- Covers the air inlet at the front of a clinic cabinet, and comes off for access to the cooling unit.
- Datum: the centre of the opening, on the cabinet's flat outer face.
- The opening is 430 mm wide and 310 mm high.
- Six M4 nuts sit in the face round it, at x = -222, 0 and 222 mm, y = ±162 mm.
- The cabinet holds 220 V. The panel has no earth lead: its screws earth it, on patches round the nuts that are kept free of paint.
- Behind it a radiator, 284 by 124 mm, is centred at y = -88 mm. Its foam frame, 8 mm wide, presses on the panel's back and needs a flat surface.
- Two 120 mm fans draw room air in through the radiator. Air must pass over the whole opening.
- No finger and no 8 mm rod may enter.
- Patients see it; it is wiped daily and must match painted steel.
- 60 a year.

Air needs many openings, and safety needs small ones. Round holes of 6 mm keep out the 8 mm rod and any finger. Two grids of 14.5 mm pitch, one in the other's gaps, give 630 + 580 = 1,210 holes. The pattern is 2 × 28.3 / 14.5² = 27% open, with 4.2 mm of steel between neighbours.

With so many equal holes, a turret punch with a standard round tool is quicker than a laser, which must pierce and trace each one. No special die is needed for 60 panels.

The sheet is 1.52 mm DC01, powder-coated. On its back a patch 10 mm across is masked round each screw hole and stays bare, so that the screws press steel on steel and earth the panel. It stays flat, without folds, so the radiator's foam seals on its back.

At 456 by 336 mm it laps the opening by 13 mm all round. The hole field ends within the opening, at ±213 and ±148 mm, so no hole is blocked by the face behind. Six 4.5 mm holes, 6 mm from the edges, take the M4 screws. The corners are rounded to 5 mm for wiping hands.

CAD program (build123d, mm):

```python
"""Vent panel."""

from build123d import *

SKIN_T = 1.52
VENT_HALF = 228
VENT_Z = (299, 635)
VENT_EDGE = 6
VENT_HOLE, VENT_PITCH, VENT_COUNT = 6, 14.5, (30, 21)


def panel_screws(half, z):
    return [(y, h) for y in (VENT_EDGE - half, 0, half - VENT_EDGE) for h in (z[0] + VENT_EDGE, z[1] - VENT_EDGE)]


def vent_holes():
    """Two grids, one in the other's gaps."""
    nx, ny = VENT_COUNT
    return [*GridLocations(VENT_PITCH, VENT_PITCH, nx, ny).local_locations, *GridLocations(VENT_PITCH, VENT_PITCH, nx - 1, ny - 1).local_locations]


half = VENT_HALF
z = VENT_Z
hole = Wire.make_circle(VENT_HOLE / 2)
places = vent_holes()

screws = [Pos(y, h - sum(z) / 2) * Wire.make_circle(2.25) for y, h in panel_screws(half, z)]
face = Face(RectangleRounded(2 * half, z[1] - z[0], 5).wire(), screws + [place * hole for place in places])

result = Solid.extrude(face, (0, 0, SKIN_T))
```
